Welding current leaves a turntable through a bronze ring, 80 mm in diameter, on its axis. Two sliding contacts press on it from opposite sides; design the contact.

Distances are from the ring's axis, along the contact's own level centre line. A guide with a 25.2 mm bore begins at 72 mm. A spring pushes the contact's back end at 104 mm with 97 N. An M6 stop screw comes up from below at 88 mm, its tip 9 mm under the centre line. A 70 mm² cable lug, with a 24 mm palm and 8.4 mm hole, bolts on from below between ring and guide.

Each contact carries 250 A, in copper paste, at up to 133°/s. Allow 4 mm of wear. The ring is sometimes lowered past contacts that have sprung 4 mm inward; its lower edge has a 2.5 mm lead-in. Total: 600 a year.

Copper carries the current, and drawn 25 mm rod already fits the bore with 0.2 mm of play. It is sawn and milled from two sides.

The front is hollowed to the ring's 40 mm radius, so it touches fully from the start: about 370 mm², or 0.7 A/mm². Its upper edge slopes back 3 mm at 30° to the vertical. With the ring's own 2.5 mm, that guides the ring past a contact 4 mm too far in.

A flat 8.5 mm below the centre seats the lug, with an M8 thread at 57 mm. The palm then ends 5 mm from the ring when new and 1 mm when worn.

A slot 6.4 mm wide and 12 mm long takes the stop screw. It keeps the contact from turning, and its outer end stops the travel after 4 mm of wear, before the lug can touch the ring.

The model, in FreeCAD:

```python
"""Earth contact."""

import math
import FreeCAD as App
import Part
from FreeCAD import Vector

COLLECTOR_D = 80
CONTACT_LEAD = 3
CONTACT_LEAD_ANGLE = 30
CONTACT_D, CONTACT_FRONT, CONTACT_BACK, CONTACT_FLAT, CONTACT_FLAT_TO, CONTACT_BOLT_Y = 25, 37, 104, 8.5, 70, 57
STOP_SLOT_Y = 89
STOP_SLOT_L = 12
STOP_SLOT_W = 6.4
STOP_SLOT_FLOOR = 8


def drilled(diameter, depth, top):
    """A hole down from the point top."""
    return Part.makeCylinder(diameter / 2, depth, top, Vector(0, 0, -1))


CONTACT_LEAD_H = CONTACT_LEAD / math.tan(math.radians(CONTACT_LEAD_ANGLE))

contact = Part.makeCylinder(CONTACT_D / 2, CONTACT_BACK - CONTACT_FRONT, Vector(0, CONTACT_FRONT, 0), Vector(0, 1, 0))
contact = contact.cut(Part.makeCylinder(COLLECTOR_D / 2, 2 * CONTACT_D, Vector(0, 0, -CONTACT_D)))
contact = contact.cut(Part.makeCone(COLLECTOR_D / 2, COLLECTOR_D / 2 + 2 * CONTACT_LEAD, 2 * CONTACT_LEAD_H,
                                    Vector(0, 0, CONTACT_D / 2 - CONTACT_LEAD_H)))

# seat of the cable lug
contact = contact.cut(Part.makeBox(CONTACT_D, CONTACT_FLAT_TO, CONTACT_D,
                                   Vector(-CONTACT_D / 2, 0, -CONTACT_FLAT - CONTACT_D)))

contact = contact.cut(drilled(8, 2 * CONTACT_D, Vector(0, CONTACT_BOLT_Y, CONTACT_D)))

# the stop screw keeps it from turning and ends its travel
r = STOP_SLOT_W / 2
y0 = STOP_SLOT_Y - STOP_SLOT_L / 2
y1 = STOP_SLOT_Y + STOP_SLOT_L / 2
z = -STOP_SLOT_FLOOR
a, b = Vector(r, y0 + r, z), Vector(r, y1 - r, z)
c, d = Vector(-r, y1 - r, z), Vector(-r, y0 + r, z)
slot = Part.Wire([
    Part.LineSegment(a, b).toShape(),
    Part.Arc(b, Vector(0, y1, z), c).toShape(),
    Part.LineSegment(c, d).toShape(),
    Part.Arc(d, Vector(0, y0, z), a).toShape(),
])
contact = contact.cut(Part.Face(slot).extrude(Vector(0, 0, -CONTACT_D)))

result = contact
Part.show(result)
```
